This top plate of a tube rack reader (300 a year) locates a 127.76 × 85.48 mm rack over glass and closes a 230 × 309 mm housing with 12 mm corners; it meets meltwater, alcohol and a 50 N hand, must stay under 1 kg and 12 mm high. From the centre of its underside (x right, y rear): rack (0, 20), long side along y; glass 124 × 184 mm at (0, 19), 0.5 mm below, sealed by 3 mm foam; M3 pillar studs (±99, −120), (±99, 50), (−99, 135), (52, 144); M3 glass-carrier screws (±72, −46/19/84), (±28, −79/117); 3 mm wall pins (±107.5, −120.5), (0, ±151.6); wall edges 0.4 mm below, under 2 mm foam. Single 15 mm tubes stand at (42.5, −56), an 8 mm high guide with a 15.5 mm ring at (48, 90), bored 8.8 mm to lead single small tubes down to the glass, lines the rack's corner with 5 mm legs, 13 mm forward and 7 mm left, its M2 screw at (46, 79), and 45 × 12 mm gripper fingers reach 6 mm down on every side.

Water, alcohol and the mass limit point to acetal: this plate comes to about 0.8 kg, where aluminium would be about 1.5 kg. It is milled from 12 mm plate to 10.1 mm, underside first, so no mould is needed.

The recess is 86.4 × 128.6 mm, which leaves over 0.4 mm a side, with a 3 mm lead-in for racks set down askew. Reliefs 7 mm deep take the fingers. Below them the gasket's groove, 4 × 1.5 mm, leaves 1.6 mm of plastic. The groove and the 0.5 mm gap squeeze the 3 mm foam to 2 mm.

A rebate 0.9 mm deep round the edge squeezes the outer foam from 2 to 1.3 mm. Screws and studs go into threaded inserts, in holes 6.5 mm deep that leave 3.6 mm above, so no water path opens. The tube hole is 16.5 mm across. Two shallow grooves run along the top, and the outer edge has a 5.5 mm chamfer.

CAD program (CadQuery, mm):

```python
"""Deck. z = 0 is the underside."""

import cadquery as cq
from math import sqrt

WIDTH, LENGTH, HEIGHT, CORNER_R = 230, 309, 87, 12
WALL_T = 1.21
SEAM_Y = -125.5
INNER_Y = LENGTH / 2 - WALL_T
FOOT_H = 10
BASE_T = 1.9
BASE_TOP = FOOT_H + BASE_T
PILLAR_H = 65
PILLARS = [(x, y) for x in (-99, 99) for y in (-120, 50)] + [(-99, 135), (52, 144)]
DECK_Z = BASE_TOP + PILLAR_H
LIP_HOLE_X = 107.5
DOWEL_D = 3
DOWEL_HOLE = 2.9
DOWEL_DEPTH = 4.5
DOWEL_PLAY = 0.2
FORK_L = 8
DOWELS = [(s * LIP_HOLE_X, SEAM_Y + FORK_L - DOWEL_D) for s in (-1, 1)] + [(0, s * (INNER_Y - DOWEL_PLAY - DOWEL_D / 2)) for s in (-1, 1)]
DECK_T, DECK_CHAMFER = HEIGHT - DECK_Z, 5.5
GROOVE_X, GROOVE_W, GROOVE_DEPTH, GROOVE_END_DEPTH = 42.5, 1.2, 1.2, 0.5  # shallow down the ends, so that they shed their water outside the seal
REBATE_DEPTH = 0.9
REBATE_SIDE = 5
REBATE_END = 7
RACK_Y = 20
RECESS_W, RECESS_L, RECESS_R, RECESS_CHAMFER = 86.4, 128.6, 1.7, 3  # clears the ANSI/SLAS 1 footprint
SIDE_RELIEF, END_RELIEF, RELIEF_DEPTH = (116, 78), (55, 156), 7
TUBE_HOLE_D, TUBE_HOLE = 16.5, (GROOVE_X, -56)
GUIDE_AT = (48, 90)
GUIDE_D = 15.5
GUIDE_H = 8
GUIDE_BORE = 8.8
GUIDE_LEG_T, GUIDE_SIDE_LEG, GUIDE_REAR_LEG, GUIDE_PLAY = 5, 13, 7, 0.2
GUIDE_SCREW = (46, 79)
M2_CLEAR = 2.4
M2_SINK = 4.5
INSERT_D = 4
INSERT_HOLE_DEPTH = 6.5
GLASS_Y = 19
GASKET_GROOVE = (4, 1.5)
GASKET_OFF, GASKET_R = 3.8, 3.7  # its centre line, outside the wet edges
CARRIER_SCREWS = [(x, GLASS_Y + y) for x in (-72, 72) for y in (-65, 0, 65)] + [(x, GLASS_Y + y) for x in (-28, 28) for y in (-98, 98)]


def rounded_block(w, l, r, h, at=(0, 0)):
    """A block on z = 0 with rounded upright edges."""
    return cq.Workplane("XY").center(*at).rect(w, l).extrude(h).edges("|Z").fillet(r)


def recess(depth):
    """The rack recess with its four gripper reliefs."""
    body = rounded_block(RECESS_W, RECESS_L, RECESS_R, depth, (0, RACK_Y))
    for w, l in (SIDE_RELIEF, END_RELIEF):
        body = body.union(rounded_block(w, l, RECESS_R, depth, (0, RACK_Y)))
    return body


def guide(height, grow=0):
    """The corner guide's ring and legs, before the rack's corner is taken out."""
    x, y = RECESS_W / 2, RACK_Y + RECESS_L / 2
    w, l = GUIDE_REAR_LEG + GUIDE_LEG_T + 2 * grow, GUIDE_SIDE_LEG + GUIDE_LEG_T + 2 * grow
    legs = rounded_block(w, l, RECESS_R + grow, height, (x + GUIDE_LEG_T + grow - w / 2, y + GUIDE_LEG_T + grow - l / 2))
    ring = cq.Workplane("XY").center(*GUIDE_AT).circle(GUIDE_D / 2 + grow).extrude(height)
    return ring.union(legs)


def gasket(width, height):
    """One narrow closed rim round all that gets wet: the recess, the single tube hole and the corner guide's pocket."""
    side, front, rear = RECESS_W / 2 + GASKET_OFF, RACK_Y - RECESS_L / 2 - GASKET_OFF, RACK_Y + RECESS_L / 2 + GASKET_OFF
    hole, ring = TUBE_HOLE_D / 2 + GASKET_OFF, GUIDE_D / 2 + GASKET_OFF
    hole_left, hole_right, hole_front = TUBE_HOLE[0] - hole, TUBE_HOLE[0] + hole, TUBE_HOLE[1] - hole
    guide_left, guide_front = side - GUIDE_REAR_LEG - 2 * GASKET_OFF, rear - GUIDE_SIDE_LEG - 2 * GASKET_OFF
    guide_right, guide_rear = GUIDE_AT[0] + ring, GUIDE_AT[1] + ring
    points = [(-side, front), (hole_left, front), (hole_left, hole_front), (hole_right, hole_front), (hole_right, TUBE_HOLE[1] + hole), (side, TUBE_HOLE[1] + hole),
              (side, guide_front), (guide_right, guide_front), (guide_right, guide_rear), (guide_left, guide_rear), (guide_left, rear), (-side, rear)]
    middle = cq.Wire.makePolygon([cq.Vector(*p) for p in points], close=True)
    middle = middle.fillet2D(GASKET_R, middle.Vertices())
    rims = middle.offset2D(width / 2) + middle.offset2D(-width / 2)
    return cq.Workplane("XY").newObject(rims).toPending().extrude(height)


deck = rounded_block(WIDTH, LENGTH, CORNER_R, DECK_T).faces(">Z").edges().chamfer(DECK_CHAMFER)

# Recess, reliefs and their lead-in
deck = deck.cut(recess(RELIEF_DEPTH).translate((0, 0, DECK_T - RELIEF_DEPTH)))
rim = deck.faces(">Z").val().innerWires()[0]
deck = deck.newObject(rim.Edges()).chamfer(RECESS_CHAMFER)
deck = (
    deck.cut(rounded_block(RECESS_W, RECESS_L, RECESS_R, DECK_T, (0, RACK_Y)))
    .cut(cq.Workplane("XY").center(*TUBE_HOLE).circle(TUBE_HOLE_D / 2).extrude(DECK_T))
    .cut(cq.Workplane("XY").center(*GUIDE_AT).circle(GUIDE_BORE / 2).extrude(DECK_T))
    .cut(guide(GUIDE_H, GUIDE_PLAY).translate((0, 0, DECK_T - GUIDE_H)))
)

# Two grooves run along the top, over the chamfers and down both ends
y, z, slant = LENGTH / 2 - GROOVE_END_DEPTH, DECK_T - GROOVE_DEPTH, DECK_CHAMFER + GROOVE_DEPTH * (sqrt(2) - 1) - GROOVE_END_DEPTH
end, top = LENGTH / 2 + 1, DECK_T + 1
groove = (
    cq.Workplane("YZ")
    .polyline([(y, 0), (end, 0), (end, top), (-end, top), (-end, 0), (-y, 0),
               (-y, z - slant), (slant - y, z), (y - slant, z), (y, z - slant)])
    .close()
    .extrude(GROOVE_W / 2, both=True)
    .cut(cq.Workplane("XY").box(2 * GROOVE_W, RECESS_L - 2, 3 * DECK_T).translate((0, RACK_Y, 0)))
)
for x in (-GROOVE_X, GROOVE_X):
    deck = deck.cut(groove.translate((x, 0, 0)))

# Rebate for the deck's seal and groove for the window's gasket
rebate = (
    cq.Workplane("XY")
    .rect(WIDTH, LENGTH)
    .extrude(REBATE_DEPTH)
    .cut(rounded_block(WIDTH - 2 * REBATE_SIDE, LENGTH - 2 * REBATE_END, CORNER_R - REBATE_SIDE, REBATE_DEPTH))
)
deck = deck.cut(rebate).cut(gasket(*GASKET_GROOVE))

deck = (
    deck.cut(cq.Workplane("XY").pushPoints(PILLARS + CARRIER_SCREWS).circle(INSERT_D / 2).extrude(INSERT_HOLE_DEPTH))  # for inserts
    .cut(cq.Workplane("XY").pushPoints(DOWELS).circle(DOWEL_HOLE / 2).extrude(DOWEL_DEPTH))
    .copyWorkplane(cq.Workplane(cq.Plane(origin=(*GUIDE_SCREW, 0), xDir=(1, 0, 0), normal=(0, 0, -1))))
    .cskHole(M2_CLEAR, M2_SINK, 90)
)

result = deck
```
